We need the sliding rod of a scooter damper. It joins a hub at the wheel end to a piston in the oil. Datum is the hub's end face, positive toward the piston.

The hub is threaded M12 x 1.25 for 13 mm below the face, and another part begins at -17.5 mm. A thin nut, 6 mm high, jams on the face. Above it must fit a bump stop reaching 18.5 mm, 57 mm of free stroke, a seal head 23.5 mm long and a 3 mm buffer. Then comes the piston stack, 15.3 mm thick with 8 mm holes, clamped by a thin M8 x 1 nut 4 mm high.

The guide's bore is 12 H7, and a nitrile lip seals on the rod at up to 105 bar. Grit gets past the wiper now and then. The hardest pull, through the piston nut, is 6,000 N. Plan for 20,000 a year.

The lengths add up to 18.5 + 57 + 23.5 + 3 = 102 mm from hub to piston shoulder.

Grit and a lip seal ask for a hard, smooth surface. C45 is turned, induction hardened, ground to 11.94 mm, the size drawn, then hard chromed 0.015 mm thick and polished. That makes 11.97 mm in a 12 mm guide. The threads stay soft so that they don't crack.

The piston end steps down to a 7.95 mm pin, 20 mm long. Its M8 x 1 thread starts 13.5 mm from the shoulder, short of the 15.3 mm stack, so the nut clamps before it runs out of thread. The thread's 39 mm² carries 6,000 N at 154 MPa.

The foot's M12 x 1.25 thread runs from -14 to 8 mm, enough for the hub and the thin nut, with no neck to weaken it.

The part in CadQuery (millimetres):

```python
"""Rod."""

import cadquery as cq

FOOT_M = 12
NUT_M = 8
ROD_D, ROD_PLAY = 12, 0.06
ROD_L = 102
FOOT_L = 14
FOOT_TOP = 10
PIN_D, PIN_L, PIN_THREAD_L = 7.95, 20, 6.5  # carries the piston


def wall(d, z0, z1, first, last):
    """A diameter from z0 to z1 with a chamfer at each end."""
    start = [(d / 2 - first, z0)] if first else []
    end = [(d / 2 - last, z1)] if last else []
    return [*start, (d / 2, z0 + first), (d / 2, z1 - last), *end]


ROD_OUTSIDE = [
    *wall(FOOT_M, -FOOT_L, FOOT_TOP, 0.9, 0),
    *wall(ROD_D - ROD_PLAY, FOOT_TOP, ROD_L, 0, 0.3),
    *wall(PIN_D, ROD_L, ROD_L + PIN_L - PIN_THREAD_L, 0, 0),
    *wall(NUT_M, ROD_L + PIN_L - PIN_THREAD_L, ROD_L + PIN_L, 0, 0.7),
]

result = (
    cq.Workplane("XZ")
    .polyline([(0, -FOOT_L), *ROD_OUTSIDE, (0, ROD_L + PIN_L)])
    .close()
    .revolve(360, (0, 0, 0), (0, 1, 0))
)
```
